Design one plug that closes either end of a door closer's 33 mm aluminium oil cylinder, 400,000 a year, against 70 bar. From the plug's outer face inwards, the body offers a 37.6 mm recess 1.2 mm deep, a 35.4 mm seal bore down to 5 mm and an M35 x 1.5 thread down to 14.5 mm, and a 33 x 1.5 mm O-ring does the sealing. At one end the piston stops against the plug 12 mm in, with a nose 22 mm across reaching 5.8 mm further out, and a relief valve's seat standing 1 mm proud of the nose; at the other, springs press up to 1,210 N through a 28 x 1 mm washer that must lie 4.5 mm from the outer face.

The plug is screwed home from outside, so it gets a 1.2 mm flange to seat in the recess and four blind holes for a pin spanner, 2.5 mm deep on a 22 mm circle. It is die-cast in A380, near its final shape, and then turned and threaded.

The O-ring's groove is 33 mm across. It leaves 1.2 mm for the 1.5 mm cord, a squeeze of a fifth. Oil on the 35.4 mm seal bore pushes with 7 MPa × 984 mm² = 6.9 kN. The 5 mm of thread in mesh carries that at about 25 MPa, counting half its length as solid metal.

A cup 30 mm across and 7.5 mm deep serves both ends: it clears the piston's nose by 1.7 mm and the valve seat on it by 0.7 mm, or takes the washer on its 4.5 mm floor. The rim round the cup, 12 mm in, is the piston's stop.

The part in FreeCAD (millimetres):

```python
"""End plug. Outer face at z = 0, with four holes for a pin spanner. The cup takes the springs' ends, or the piston's nose."""

import math

import FreeCAD as App
import Part
from FreeCAD import Vector

CORE_DRAFT = 2
EDGE_R = 0.8
PLUG_L = 12
PLUG_FLANGE_D = 37.4
PLUG_FLANGE = 1.2
PLUG_LAND = 1.2
PLUG_THREAD = 35
PLUG_THREAD_END = 10
PLUG_NOSE_D = 32.8
PLUG_FLOOR, PLUG_CUP_D, PLUG_KEY_PITCH, PLUG_KEY_D, PLUG_KEY_DEEP = 4.5, 30, 22, 4.2, 2.5
CORD_ROOM = 1.2
GROOVE_W = 2.3
PLUG_GROOVE_D, PLUG_GROOVE = 33, PLUG_FLANGE + PLUG_LAND
PLUG_SEAL_D = PLUG_GROOVE_D + 2 * CORD_ROOM
PLUG_LAND_D = PLUG_SEAL_D - 0.1


land, groove, thread, nose = PLUG_LAND_D / 2, PLUG_GROOVE_D / 2, PLUG_THREAD / 2, PLUG_NOSE_D / 2
profile = [
    (0, 0), (PLUG_FLANGE_D / 2, 0), (PLUG_FLANGE_D / 2, PLUG_FLANGE), (land, PLUG_FLANGE), (land, PLUG_GROOVE), (groove, PLUG_GROOVE),
    (groove, PLUG_GROOVE + GROOVE_W), (thread, PLUG_GROOVE + GROOVE_W), (thread, PLUG_THREAD_END), (nose, PLUG_THREAD_END + thread - nose), (nose, PLUG_L),
    (PLUG_CUP_D / 2 + 0.3, PLUG_L), (PLUG_CUP_D / 2, PLUG_FLOOR), (0, PLUG_FLOOR), (0, 0),
]
plug = Part.Face(Part.makePolygon([Vector(r, 0, z) for r, z in profile])).revolve(Vector(0, 0, 0), Vector(0, 0, 1), 360)
floor_edges = [e for e in plug.Edges if e.CenterOfMass.distanceToPoint(Vector(0, 0, PLUG_FLOOR)) < 0.1]
plug = plug.makeFillet(EDGE_R, floor_edges)

key_end_r = PLUG_KEY_D / 2 - PLUG_KEY_DEEP * math.tan(math.radians(2 * CORE_DRAFT))
key = Part.makeCone(PLUG_KEY_D / 2, key_end_r, PLUG_KEY_DEEP, Vector(PLUG_KEY_PITCH / 2, 0, 0))
keys = [key.rotated(Vector(0, 0, 0), Vector(0, 0, 1), angle) for angle in (0, 90, 180, 270)]

result = plug.cut(keys)
Part.show(result)
```
